- Lower half of a clip-on camera's housing under a small quadcopter. It holds the video board and cools it.
- Datum: lens axis at the nose joint; x rearward, y sideways, z up.
- Upper half: meets at z 0; half width 12 at x 0, 11.7 at x 22, 10 near the rounded tail at x 47. It has pilots for 1.4 x 5 mm screws at (38.5, ±4.6). Its shoulders have eight air outlets, 1.2 mm wide, at x 27.5 to 35, and its rim has the other half of the leads' slit, 0.35 mm deep.
- Nose: closes the front at x 0; its inner floor is at z -8.95. It is screwed to the upper half, so it can carry this half's front end.
- Board: 29 x 13 x 0.8 mm, centred at x 20.5, underside at z -2.4; 0.9 W. Seven fins, 2.8 mm apart and 11 wide, hang to z -6.2.
- A 1.2 mm strap crosses the board at x 17, with screws at y ±8.3.
- Three 0.7 mm leads leave sideways at x 31, y -12.
- Ground clearance allows z -14.
- 300,000 a year.

The board's heat needs a path, and its fins already point down, so the floor becomes the air inlet. Six slots, 1.2 mm wide and 10 mm long, lie exactly between the seven fins: 6 x 1.2 x 10 = 72 mm² of opening. The floor is 10.2 mm deep at the front and rises toward the tail, which leaves room under the fins.

I mould it in ABS with 1 mm walls. The board rests on two cross ribs at x 10 and 31, and short stops with 0.15 mm of room locate its ends. Two posts end at z -1.75, 0.15 mm below the board's top, so the screws bend the strap onto the board, which needs no holes. Posts level with the board's top would leave the strap nothing to press with, and a board that is 10% thin would lie 0.08 mm loose. With these, even that board is held, by 0.15 - 0.08 = 0.07 mm of bend.

Two wells let the case screws in from below, hidden from the front. At the front a tongue, 3.6 mm wide, reaches 1.5 mm into the nose just above its floor. The nose's floor then keeps this half from dropping at the front, where it has no screw.

Half of a shallow slit in the rim, 0.2 mm deep, takes the three leads when the halves close, and keeps a tug from the solder joints. As deep as the upper half's, it wouldn't grip: 0.35 + 0.35 = 0.7 mm, just the leads' thickness. At 0.2 + 0.35 = 0.55 mm, the slit nips them by 0.15 mm. All features draw vertically.

The model, in build123d:

```python
"""Camera bottom."""

import math
from bisect import bisect
from functools import cache
from itertools import accumulate
from build123d import *

DRAFT = 1
SCREW_SHORT = 5
PILOT_D = 1.1
CLEAR_D = 1.6
BOSS_D = 3.2
WELL_D = 3
TIP_FLOOR = 1.8
RIB = 1
LEAD_D = 0.7
LEAD_NIP = 0.15  # this half's slit is shallower by this than half a lead
CAMERA = [(0, 12, 10, 10.2, 2.5), (10, 12, 8.9, 9.8, 2.8), (22, 11.7, 7.5, 8.8, 3.1), (34, 11.1, 6.1, 7.4, 3.2), (47, 10, 4.6, 5.6, 3.2)]
CAMERA_TAIL = 5
CAMERA_WALL = 1
NOSE_STEP = 0.25
CASE_SCREWS, STRAP_X, STRAP_HALF, STRAP_T = [(38.5, 4.6), (38.5, -4.6)], 17, 8.3, 1.2
STRAP_BEND = 0.15  # from the board's top down to the posts, so that the screws bend the strap onto the board
MODULE_BOARD = (29, 13, 0.8)
MODULE_X = 20.5
MODULE_Z = -2.4
LEAD_X = 31
FINS = 7
FIN_PITCH = 2.8
FIN_W = 11
VENT_SLOT = 1.2
UP = (Align.CENTER, Align.CENTER, Align.MIN)


def lean(height, degrees=DRAFT):
    return abs(height) * math.tan(math.radians(degrees))


def stud(d, start, end, spots=((0, 0),), draft=DRAFT, mode=Mode.ADD):
    """Round bosses or holes from one height to another, d across at the end and wider by their draft at the start."""
    ends = sorted([(start, d / 2 + lean(end - start, draft)), (end, d / 2)])
    with Locations(*[(x, y, ends[0][0]) for x, y in spots]):
        if draft:
            Cone(ends[0][1], ends[1][1], abs(end - start), align=UP, mode=mode)
        else:
            Cylinder(d / 2, abs(end - start), align=UP, mode=mode)


def pad(xs, ys, start, end, draft=DRAFT, r=0, mode=Mode.ADD):
    """A rectangular pad, rib or pocket, of these sizes at the end and wider by its draft at the start."""
    faces = []
    for z, more in ((start, lean(end - start, draft)), (end, 0)):
        with BuildSketch(Plane((sum(xs) / 2, sum(ys) / 2, z))) as outline:
            sizes = abs(xs[1] - xs[0]) + 2 * more, abs(ys[1] - ys[0]) + 2 * more
            RectangleRounded(*sizes, r + more) if r else Rectangle(*sizes)
        faces.append(outline.sketch)
    if draft:
        extrude(faces[1], amount=start - end, taper=-draft, mode=mode) if r else add(Solid.make_loft([f.wire() for f in faces], ruled=True), mode=mode)
    else:
        extrude(faces[0], amount=end - start, mode=mode)


def about(middle, width):
    return middle - width / 2, middle + width / 2


def even(rows, count):
    """Rows at even steps, on curves that pass through the given ones and never overshoot them."""
    steps = [math.hypot(b[0] - a[0], max(abs(v - u) for u, v in zip(a[1:], b[1:]))) for a, b in zip(rows, rows[1:])]
    rates = [[(v - u) / h for u, v in zip(a, b)] for a, b, h in zip(rows, rows[1:], steps)]
    slopes = [rates[0], *([2 * p * q / (p + q) if p * q > 0 else 0 for p, q in zip(a, b)] for a, b in zip(rates, rates[1:])), rates[-1]]
    out = []
    for i in range(count):
        s, k = i * sum(steps) / (count - 1), 0
        while k < len(steps) - 1 and s > steps[k]:
            s, k = s - steps[k], k + 1
        t, h = s / steps[k], steps[k]
        out.append([(1 + 2 * t) * (1 - t) ** 2 * a + t * (1 - t) ** 2 * h * p + t * t * (3 - 2 * t) * b + t * t * (t - 1) * h * q
                    for a, b, p, q in zip(rows[k], rows[k + 1], slopes[k], slopes[k + 1])])
    return out


def arch(x, half, flat, crown, n, draft):
    """Half an oval across X from the level flat to the level crown. n: 2 an ellipse, 3 full. Its sides lean in by the draft."""
    high = crown - flat
    inward = min(lean(high, draft), 0.6 * half)
    turns = [k * math.pi / 200 for k in range(201)]
    rise = [abs(math.sin(t)) ** (2 / n) if 0 < k < 200 else 0 for k, t in enumerate(turns)]
    fine = [Vector(x, (half - inward * r) * math.copysign(abs(math.cos(t)) ** (2 / n), math.cos(t)), flat + high * r) for t, r in zip(turns, rise)]
    run = [0, *accumulate((b - a).length for a, b in zip(fine, fine[1:]))]
    spots = [(bisect(run, s := run[-1] * k / 12) - 1, s) for k in range(1, 12)]
    points = [fine[0], *(fine[i] + (fine[i + 1] - fine[i]) * ((s - run[i]) / (run[i + 1] - run[i])) for i, s in spots), fine[-1]]
    ways = [Vector(0, -inward, way * high).normalized() * (run[-1] / 12) for way in (1, -1)]
    return Edge.make_spline(points, ways, parameters=list(range(13)), scale=False)


def dee(*sizes):
    side = arch(*sizes)
    return Wire([side, Edge.make_line(side @ 1, side @ 0)])


def domed(row, depth):
    """Rows that close a half body over depth, from its tip to the full section."""
    x, half, flat, crown, n = row
    return [(x + depth * (1 - math.sqrt(1 - f * f)), half * f, flat, flat + (crown - flat) * f, n) for f in (0.15, 0.3, 0.45, 0.6, 0.75, 0.87, 0.95, 1)]


def half_body(rows, count, draft=2, at=Plane.XY):
    """A smooth solid along X through rows (x, half width, level of its flat side, level of its crown, fullness)."""
    return Solid.make_loft([at * dee(*row, draft) for row in even(rows, count)])


def camera_body(side, wall=0):
    rows = [(x, half - wall, -side * 0.5 * bool(wall), side * ((above if side > 0 else below) - wall), n) for x, half, above, below, n in CAMERA]
    tail = domed((rows[-1][0] - wall, *rows[-1][1:]), wall - CAMERA_TAIL)
    return half_body([(-wall, *rows[0][1:]), *rows[1:-1], *tail[::-1]], 28)


def camera_lead_notch(side):
    """Half of the slit that nips the camera's three leads between the halves."""
    with BuildPart() as notch:
        pad(about(LEAD_X, 4 * LEAD_D), (-CAMERA[0][1] - 1, -CAMERA[0][1] + 3.5), -side, side * (LEAD_D / 2 - LEAD_NIP))
    return notch.part


@cache
def camera_bottom_room():
    posts, floor = [(STRAP_X, STRAP_HALF), (STRAP_X, -STRAP_HALF)], -CAMERA[0][3] - 1
    length, width, thick = MODULE_BOARD
    with BuildPart() as room:
        add(camera_body(-1, CAMERA_WALL))
        stud(WELL_D + 1.8, floor, 0, CASE_SCREWS, mode=Mode.SUBTRACT)
        stud(BOSS_D, floor, MODULE_Z + thick - STRAP_BEND, posts, mode=Mode.SUBTRACT)
        for side in (1, -1):
            end = MODULE_X + side * length / 2
            pad(about(end - side * 4, RIB), about(0, 2 * CAMERA[0][1]), floor, MODULE_Z, mode=Mode.SUBTRACT)
            pad((end + side * 0.15, end + side * (0.15 + RIB)), about(0, 5), floor, MODULE_Z + thick, mode=Mode.SUBTRACT)
        stud(PILOT_D, 0, MODULE_Z + thick + STRAP_T - SCREW_SHORT - 0.6, posts, draft=0)
        add(camera_lead_notch(-1))
    return room.part


def camera_wells():
    """The screws' wells, and the air's inlets between the heat sink's fins."""
    with BuildPart() as wells:
        stud(WELL_D, -CAMERA[0][3], -TIP_FLOOR, CASE_SCREWS)
        stud(CLEAR_D, -3, 0, CASE_SCREWS, draft=0)
        for k in range(FINS - 1):
            pad(about(MODULE_X + (k + 1 - FINS / 2) * FIN_PITCH, VENT_SLOT), about(0, FIN_W - 1), -CAMERA[0][3], -6)
    return wells.part


def camera_tongue():
    """The tongue that hooks the lower half into the nose."""
    floor = CAMERA_WALL + NOSE_STEP - CAMERA[0][3]
    with BuildPart() as tongue:
        with BuildSketch(Plane.XZ):
            Polygon((-1.5, floor + 0.6), (0.05, floor + 0.3), (0.05, floor - 0.6), (3, floor - 0.6), (2.9, floor + 1.6), (-1.5, floor + 1.55), align=None)
        extrude(amount=1.8, both=True)
    return tongue.part


with BuildPart() as bottom:
    add(camera_body(-1))
    add(camera_bottom_room(), mode=Mode.SUBTRACT)
    add(camera_wells(), mode=Mode.SUBTRACT)
    add(camera_tongue())

result = bottom.part
```
